A robot's hip has two axes at right angles, 47 mm apart, and is made of two identical pieces joined back to back halfway between them; design that piece, 360 a year. With z along its axis, it takes at one end a servo's single-arm horn (7 mm hub, 1.6 mm thick arm, screw holes 7 and 12.5 mm from the axis, outer face at z 19, servo spline up to z 17) and at the other a 5 mm bush that reaches from z −18 to −23. The body between fills z −18 to 13.5 and turns within 13 mm of the axis, with 5 mm more wanted for its lead; the joint's middle is at z −1.75. At the corner legs' swing axes, the mount's wall stands 6.3 mm from the axis on the robot's side and rises past the horn, to z 22.9. It must bear 0.34 N m from the servo and, in snow, 7.5 N from a foot 77 mm outside the axis.

Holding both ends of the axis turns the foot's 0.58 N m into a pair of 15 N forces, 37.5 mm apart, which spares the servo's bearing the bending. That makes a fork with two 4 mm cheeks, 11 mm wide.

Its bar starts 19.5 mm from the axis, to clear body and lead. The bar is 5 mm thick with a 1 mm notch across its back. Two crossed forks key into each other's notches and can't twist on their single M3 screw. At the notch, less the hole, 15.4 N × 18.75 mm gives about 14 MPa.

I print it in PETG on its side, so that the layers run round the fork and bending doesn't peel them apart.

The horn lies in a pocket, with pads behind it that give its small screws two diameters of thread. The spline stands higher than the cheek's inner face, so a channel from the open end lets it slide in.

The part in OpenSCAD (millimetres):

```openscad
// Hip fork.

$fn = 96;
eps = 0.01;

fit = 0.2;   // play a side in a printed pocket
lead = 0.4;  // lead-in chamfer

// thread-forming screw 1.7
tiny_d = 1.7;
tiny_pilot = 1.5;

pivot_hole = 5.3;

// micro servo
spline_top = 17;
spline_d = 4.8;
cheek_in = 15;
cheek_out = 19;
idler_in = -18.5;
idler_out = -22.5;

// its horn
hub_d = 7;
tip_d = 4.6;
arm = 14;
arm_t = 1.6;
horn_holes = [7, 12.5];
horn_pad = 1.2;

fork_w = 11;
fork_reach = 19.5;
fork_bar = 5;
fork_notch = 1;
fork_chamfer = 3;
fork_mid = (cheek_out + idler_out) / 2;
back = fork_reach + fork_bar;

// A chamfered boss that stands on z = 0, rooted a little below it.
module boss(d, length, edge) {
    rotate_extrude()
        polygon([[0, -eps], [d / 2, -eps], [d / 2, length - edge],
                 [d / 2 - edge, length], [0, length]]);
}

// A hole up from z = 0, with a lead-in at its mouth.
module bore(d, depth, lead = 0) {
    rotate_extrude()
        polygon([[0, -eps], [d / 2 + lead + eps, -eps], [d / 2, lead],
                 [d / 2, depth + eps], [0, depth + eps]]);
}

module horn_sketch(play = 0) {
    hull() {
        circle(d = hub_d + 2 * play);
        translate([arm, 0]) circle(d = tip_d + 2 * play);
    }
}

module fork_body() {
    height = cheek_out - idler_out;
    hull() {
        translate([0, 0, idler_out]) cylinder(d = fork_w, h = height);
        translate([0, -fork_w / 2, idler_out])
            cube([back - fork_chamfer, fork_w, height]);
        translate([0, -fork_w / 2, idler_out + fork_chamfer])
            cube([back, fork_w, height - 2 * fork_chamfer]);
    }
}

module gap() {
    mouth = -fork_w / 2;
    rotate([90, 0, 0])
        linear_extrude(fork_w + 2 * eps, center = true)
            polygon([
                [mouth - eps, idler_in - lead],
                [mouth, idler_in - lead],
                [mouth + 1.5, idler_in],
                [fork_reach - 1.5, idler_in],
                [fork_reach, idler_in + 1.5],
                [fork_reach, cheek_in - 1.5],
                [fork_reach - 1.5, cheek_in],
                [mouth + 1.5, cheek_in],
                [mouth, cheek_in + lead],
                [mouth - eps, cheek_in + lead]
            ]);
}

// Pads inside the cheek give the horn's screws two diameters of thread.
module horn_pads() {
    for (x = horn_holes)
        translate([x, 0, cheek_in]) mirror([0, 0, 1])
            boss(2 * tiny_d + horn_pad + 0.4, horn_pad, horn_pad / 2);
}

// The pocket for a horn in a cheek, with the hole for its hub.
// A spline that stands higher than the cheek's inner face slides in along a channel.
module horn_seat() {
    floor_z = cheek_out - arm_t;
    channel_w = spline_d + 2 * fit;

    translate([-(hub_d + 2), -channel_w / 2, cheek_in - eps])
        cube([hub_d + 2, channel_w, spline_top + fit - cheek_in + eps]);

    translate([0, 0, floor_z])
        linear_extrude(arm_t + eps) horn_sketch(fit);

    translate([0, 0, cheek_out]) mirror([0, 0, 1])
        bore(hub_d + 3 * fit, cheek_out - cheek_in);

    for (x = horn_holes)
        translate([x, 0, floor_z]) mirror([0, 0, 1])
            bore(tiny_pilot, floor_z - cheek_in + horn_pad, (tiny_d - tiny_pilot) / 2);
}

module idler_hole() {
    translate([0, 0, idler_out])
        bore(pivot_hole, idler_in - idler_out, 0.3);
}

// Two of these, crossed back to back, make a hip.
module hip_fork() {
    notch_h = fork_w + 1.5 * fit;
    difference() {
        union() {
            difference() {
                fork_body();
                gap();
            }
            horn_pads();
        }
        translate([back - fork_notch, -fork_w / 2 - eps, fork_mid - notch_h / 2])
            cube([fork_notch + eps, fork_w + 2 * eps, notch_h]);
        translate([fork_reach, 0, fork_mid]) rotate([0, 90, 0])
            bore(3.3, fork_bar);
        horn_seat();
        idler_hole();
    }
}

hip_fork();
```
